The slats of our waterjet table carry the plate while the jet cuts through it, and into them. The operator changes them by hand, without tools.

They stand on edge, 45 mm apart, on three upright carrier plates 6.35 mm thick and 545 mm apart. Each carrier has slots 3.4 mm wide, open at the top; their floor lies 78 mm under the table plane, and the carrier's upper edge 33 mm under it. Taking the middle carrier as datum, the cutting area runs from 465 mm in front to 535 mm behind. There is room from 572 mm in front to 575 behind.

The plate weighs up to 1,000 kg/m², and a corner set down hard may put 1 kN on one slat. They stay under water. A year's machines take 1,150, plus spares.

Since the jet cuts any slat, this is a consumable: a plain strip of 3.04 mm stainless 304, laser-cut, with no bend or thread. It slips into the 3.4 mm slots with 0.36 mm of play and does not rust in place.

The strip is 1,120 mm long, so it passes both ends of the cutting area and still fits the room. It is 90 mm high. Three notches in its lower edge, 12 mm deep, sit over the carriers and bring the top to the table plane. They are 8 mm wide for a 6.35 mm plate, which also keeps the slat from sliding lengthwise.

The height is there to be eaten. A 1 kN corner midway between carriers gives 1,000 × 545/4 = 136,000 N mm, and 33 MPa in a new slat. With half the height gone it is 133 MPa, still under the steel's yield of about 205.

CAD program (CadQuery, mm):

```python
"""Slat."""

import cadquery as cq

T3 = 3.04

SLAT_Y = (150, 1270)
SLAT_H = 90
CARRIER_PITCH = 545
NOTCH = (8, 12)

bottom = cq.Workplane("XY", origin=(0, 0, -SLAT_H))

slat = bottom.box(T3, SLAT_Y[1] - SLAT_Y[0], SLAT_H, centered=(True, True, False))

# notches ride on the carriers
notches = bottom.rarray(1, CARRIER_PITCH, 1, 3).box(
    T3, NOTCH[0], NOTCH[1], centered=(True, True, False)
)

result = slat.cut(notches)
```
